- Function: the standing axle inside a film roller. It also holds down the brake that sits on top of the roller.
- Heights are from the top of the shelf on which it stands.
- Foot: a steel collar 8 mm high, bored 15.1 mm and screwed to the shelf; the rod is joined to it permanently.
- Roller bearings: two 6002 (bore 15 mm), from 8 to 17 mm and from 518 to 527 mm. They must slide on by hand.
- Roller's neck: the roller's upper end. It turns round rod and stem with a 16 mm bore, from 528 to 586 mm, so nothing may stand out there. Its own bearing, from 555 to 567 mm, sits in a fixed bracket and holds the roller's top sideways.
- Brake stem: Ø15 mm hardenable steel, continuing the rod from 554 mm upward. Its lower end is made to suit.
- Loads from the stem: up to 495 N of upward pull, while the brake is being switched, and 5.1 Nm of torque. The film pulls the roller sideways with 145 N.
- 400 a year.

Both bearings need the same 15 mm diameter, so the rod can be one plain cylinder. S235 bar is sawn, then ground to a close sliding fit over its full length. Nothing has to be turned outside.

The rod begins 2 mm above the shelf, inside its foot. The weld goes into that recess, because the lower bearing rests directly on the foot's top.

At the top, a 10 mm hole, 25 mm deep, takes a spigot on the stem, and a 4 mm pin crosses both. The hole ends just above the upper bearing, so the seat stays nearly solid. The pin carries pull and torque. It is 14 mm long, so that its ends stay below the surface and clear of the roller's neck. The torque puts 5.1 Nm / 10 mm = 510 N on each shear plane, about 41 MPa, and the pull adds 20 MPa. Across the pin hole about 78 mm² of rod remains, which the pull loads with about 6 MPa.

The film hardly bends the rod. The neck's own bearing takes about half of the 145 N. The lower roller bearing brings the rest, about 76 N, into the rod 12.5 mm above the shelf: about 1 Nm, or 3 MPa.

The model, in CadQuery:

```python
"""Brake rod. z counts from the ground under the machine; the shelf's top lies at SHELF_Z."""

import cadquery as cq

SHELF_Z = 476
ROD_D = 15
ROD_JOINT, SPIGOT_D, SPIGOT_L = 1030, 10, 24

low, floor = SHELF_Z + 2, ROD_JOINT - SPIGOT_L - 1
rod = (
    cq.Workplane("XZ")
    .polyline([
        (0, low),
        (ROD_D / 2, low),
        (ROD_D / 2, ROD_JOINT),
        (SPIGOT_D / 2, ROD_JOINT),
        (SPIGOT_D / 2, floor),
        (0, floor - 0.3 * SPIGOT_D),
    ])
    .close()
    .revolve(360, (0, 0), (0, 1))
)

spigot_pin = (
    cq.Workplane("XZ", origin=(0, 0, ROD_JOINT - SPIGOT_L / 2))
    .circle(4 / 2)
    .extrude(ROD_D, both=True)
)
rod = rod.cut(spigot_pin)

result = rod
```
